The trainer's screen stands on a hollow aluminium stem that turns by hand. Your part is the fixed upright it turns on. Heights count from the top of the 4 mm steel plate that carries it; the hole in the plate is cut to suit.

The stem has a 33.4 mm bore and is 48 mm outside. Its lower face runs 3 mm above the plate. An M6 set screw through its wall, at 30 mm, points inward and can serve to hold and stop it; it is on the user's left when the screen faces the user. A cross pin blocks the bore from 89 mm up.

The screen must turn 135 degrees to each side, no further, and stay where it is put when touched. Its cable, plug included, needs a 15 mm way up the middle. A knock of 100 N can hit the screen 290 mm up. Quantity: 300 a year.

One turned S235 piece does the bearing, the braking and the stopping, and welds to the plate.

A 24 mm root fills the plate's thickness. Above it a 46 mm flange, 3 mm thick, carries the stem's lower face. The pin itself is 33.3 mm, 0.1 mm under the bore, and ends 58 mm above the plate, well below the cross pin. The long fit keeps the screen from rocking.

Two grooves, 40 mm apart, take O-rings of 30 × 2 mm. Squeezed in the bore, they brake the turn. Between them a groove 7 mm wide receives the stem's set screw, which therefore can't lift out. Two reamed holes in that groove take 5 mm dowels, placed so that the screw meets them at 135 degrees each way.

The bore is 15 mm for the plug. The knock gives 29 N m. Even if the 24 mm root bore it alone, that is 25 MPa.

The part in OpenSCAD (millimetres):

```openscad
// Stem pin. z = 0 is the underside of the 4 mm plate, so heights here are 4 mm more than those from its top; +Y is the user's left.

$fn = 96;
eps = 0.5;

NEAR = -1;  // the user's right and left
FAR = 1;
SIDES = [NEAR, FAR];

BLOCK_TOP = 924;
HEAD_PLATE_T = 4;
STEM_Z = BLOCK_TOP + HEAD_PLATE_T + 3;
STEM_PIN = [[24, HEAD_PLATE_T], [46, STEM_Z - BLOCK_TOP], [33.3, 62]];  // turned steps: diameter, and the height at which it ends
BORE_D = 15;  // its bore passes the plugs of the screen's cable
O_RINGS = [14, 54];
TURN_GROOVE = [27, 30.5, 7];  // floor, from, width
DOWEL_ANGLE = 156.3;
PIN_GROOVES = [TURN_GROOVE, for (z = O_RINGS) [30, z - 1.5, 3]];
DOWEL_D = 4.98;
DOWEL_DEPTH = 7;
LEAD = 0.5;  // lead-in at both ends, outside and in the bore

module profile() {
    r = [for (row = STEM_PIN) row[0] / 2];
    z = [for (row = STEM_PIN) row[1]];
    bore = BORE_D / 2;
    difference() {
        polygon([
            [r[0] - LEAD, 0], [r[0], LEAD], [r[0], z[0]],
            [r[1], z[0]], [r[1], z[1]],
            [r[2], z[1]], [r[2], z[2] - LEAD], [r[2] - LEAD, z[2]],
            [bore + LEAD, z[2]], [bore, z[2] - LEAD],
            [bore, LEAD], [bore + LEAD, 0]
        ]);
        for (g = PIN_GROOVES)
            translate([g[0] / 2, g[1]])
                square([20, g[2]]);
    }
}

module dowel_holes() {
    for (s = SIDES)
        rotate([0, 0, 90 + s * DOWEL_ANGLE])
            translate([TURN_GROOVE[0] / 2 + eps, 0, TURN_GROOVE[1] + TURN_GROOVE[2] / 2])
                rotate([0, -90, 0])
                    cylinder(d = DOWEL_D, h = DOWEL_DEPTH + 2 * eps);
}

difference() {
    rotate_extrude()
        profile();
    dowel_holes();
}
```
